- Passes the force of a return spring to the tail of a sliding shaft.
- Datum: the rear end of the spring, on the axis, at rest. All of it travels 22 mm forward.
- Spring: 22 mm outside, 1.3 mm wire, 7 N at rest and 21 N at full travel. It must stay centred on the shaft.
- Shaft: 7.99 mm across.
- Clip: DIN 6799 size 6, about 12 mm across and 0.7 mm thick, front face 0.7 mm behind the datum. It takes the force and mustn't spring open under shocks.
- In front: a fixed bearing boss ends 26 mm ahead of the datum.
- Round it: a conical cover, 23.7 mm inside at 1.5 mm behind the datum and narrower further back.
- Oil mist, up to 150 °C.
- Yearly quantity: 3,000.

The part is a small stepped disc, turned from free-cutting steel bar and zinc plated.

The rim is 22.5 mm across, so it covers the whole spring, and with its bevelled edge it still clears the cone by 0.7 mm. It is 1.5 mm thick. A hub, 18.9 mm across and 1.5 mm long, enters the spring with 0.25 mm a side and centres it. At full travel the hub's front is still 2.5 mm from the bearing boss.

An open-sided clip can jump off its groove if it is free to spread. So it sits in a recess in the plate's back, 12.5 mm across and 0.8 mm deep. The recess swallows the 0.7 mm clip and leaves it 0.25 mm a side. The spring keeps plate and clip together, and to remove the clip one pushes the plate forward.

The bore is 8.1 mm, an easy slide over the shaft. Under the recess 2.2 mm of steel carry the 21 N.

The part in CadQuery (millimetres):

```python
"""Spring plate. Its hub centres the spring, and its recess keeps the clip from opening.
z = 0 is the hub's front, 1.5 mm ahead of the brief's datum, and z points to the rear."""

import cadquery as cq

EDGE = 0.3  # broken edge
CLIP_POCKET_D = 12.5
BOSS_D = 18.9
PLATE_D, PLATE_T, PLATE_BORE, PLATE_HUB_L, PLATE_RECESS = 22.5, 1.5, 8.1, 1.5, 0.8


plate = (
    cq.Workplane("XY")
    .circle(BOSS_D / 2)
    .extrude(PLATE_HUB_L)
    .faces(">Z")
    .workplane()
    .circle(PLATE_D / 2)
    .extrude(PLATE_T)
    .faces(">Z")
    .workplane()
    .cboreHole(PLATE_BORE, CLIP_POCKET_D, PLATE_RECESS)
)
plate = plate.faces("<Z").edges().chamfer(EDGE)
plate = plate.faces(">Z").edges(cq.selectors.RadiusNthSelector(-1)).chamfer(EDGE)

result = plate
```
